The arms of a large drone are carbon tubes, 50 mm outside and 45 mm inside, held at their ends by metal sleeves or split clamps that grip up to 80 mm of length. M5 bolts cross the tube 30 and 58 mm from its end. Design the part that keeps the tube from being crushed there. At worst the joint passes 440 N m of bending. A cable guide 40.6 mm across enters the same end, and wires run on through. The part works in rain from -20 to 50 °C, against carbon, and 720 are needed a year.

Tightened bolts and clamps would squeeze a 2.5 mm laminate wall out of round, so a metal ring backs it from inside.

The neighbours leave little choice of diameter. At 44.6 mm outside there is 0.2 mm all round for glue in the 45 mm bore; a 41 mm bore lets the cable guide in. That leaves a 1.8 mm wall. The length of 88 mm backs the whole 80 mm grip and runs 8 mm past it.

Two 6.6 mm cross holes take the M5 bolts with room to spare, so the tube's own holes locate the bolts and the insert needn't line up exactly. A 0.8 mm chamfer on the leading end helps it into the glued bore.

It is turned from 6061 tube, drilled, and anodised all over, because wet carbon eats bare aluminium.

The part in CadQuery (millimetres):

```python
"""Tube insert."""

import cadquery as cq

CLEAR = {3: 3.4, 4: 4.5, 5: 5.5, 6: 6.6, 8: 9}
INSERT_D, INSERT_WALL, INSERT_L, INSERT_HOLES, INSERT_LEAD_IN = 44.6, 1.8, 88, (30, 58), 0.8  # bonded flush with the tube's end


def tube(d, wall, length):
    """A length of tube along x from 0."""
    return cq.Workplane("YZ").circle(d / 2).circle(d / 2 - wall).extrude(length)


def cross_hole(x, d, m, fit=CLEAR):
    """The hole for a screw or pin through both walls of a tube that lies along x."""
    return cq.Workplane("XZ", origin=(x, 0, 0)).circle(fit[m] / 2).extrude(d, both=True)


result = (
    tube(INSERT_D, INSERT_WALL, INSERT_L)
    .faces(">X")
    .edges(cq.selectors.RadiusNthSelector(-1))
    .chamfer(INSERT_LEAD_IN)
)
for x in INSERT_HOLES:
    result = result.cut(cross_hole(x, INSERT_D, 6))
```
